- Carries the rating and serial number of a small gear unit, to be lettered later. It needs a light field of about 40 × 20 mm.
- Sits on the outside of a painted, cast cylinder, 90 mm in diameter. The free length there is more than 100 mm.
- Position: the plate's middle is 65 mm from the worm wheel's axis toward the motor, facing the operator. Its upper edge is 8° above the level of the cylinder's axis.
- The casting's wall must not be pierced, since there is grease behind it.
- No load. It is wiped now and then, at 18 to 25 °C.
- Edges must lie close to the cylinder, so that nothing catches on them.
- Quantity: five a year.

A label on a round casting has to follow the curve or its edges lift. I use 0.5 mm aluminium 5052-H32, cut by laser into a strip 44 mm wide and 100 mm long and rolled to the cylinder's 45 mm radius. Rolls leave the ends of a sheet flat, so the plate is sawn from the strip's curved middle and its edges are filed smooth. Rolling strains the surface by 0.25 / 45.25 = 0.55%. The sheet yields at about 0.28%, so it takes a set, but it also springs back. It is therefore rolled tighter and opens to 45 mm, and the adhesive doesn't have to hold it down.

The plate is 44 mm long and covers 27° of the cylinder, which is 21 mm along the arc. That gives the field asked for and keeps the text within a view from one side. It is painted white and left blank. Adhesive needs no holes, so the casting stays tight. Five a year don't justify a stamping tool.

The part in FreeCAD (millimetres):

```python
"""Rating plate. The origin is on the cylinder's axis, at the middle of the plate's length; z runs along the axis, away from the motor, and the edge at y = 0 is the upper one."""

import FreeCAD as App
import Part
from FreeCAD import Vector

BARREL_D = 90
RATING_PLATE = (44, 27, 0.5)  # length, degrees around the barrel, thickness

length, degrees, thickness = RATING_PLATE
inner = BARREL_D / 2
outer = inner + thickness

profile = Part.Face(Part.makePolygon([
    Vector(inner, 0, -length / 2),
    Vector(inner, 0, length / 2),
    Vector(outer, 0, length / 2),
    Vector(outer, 0, -length / 2),
    Vector(inner, 0, -length / 2),
]))
plate = profile.revolve(Vector(0, 0, 0), Vector(0, 0, 1), degrees)

result = plate
Part.show(result)
```
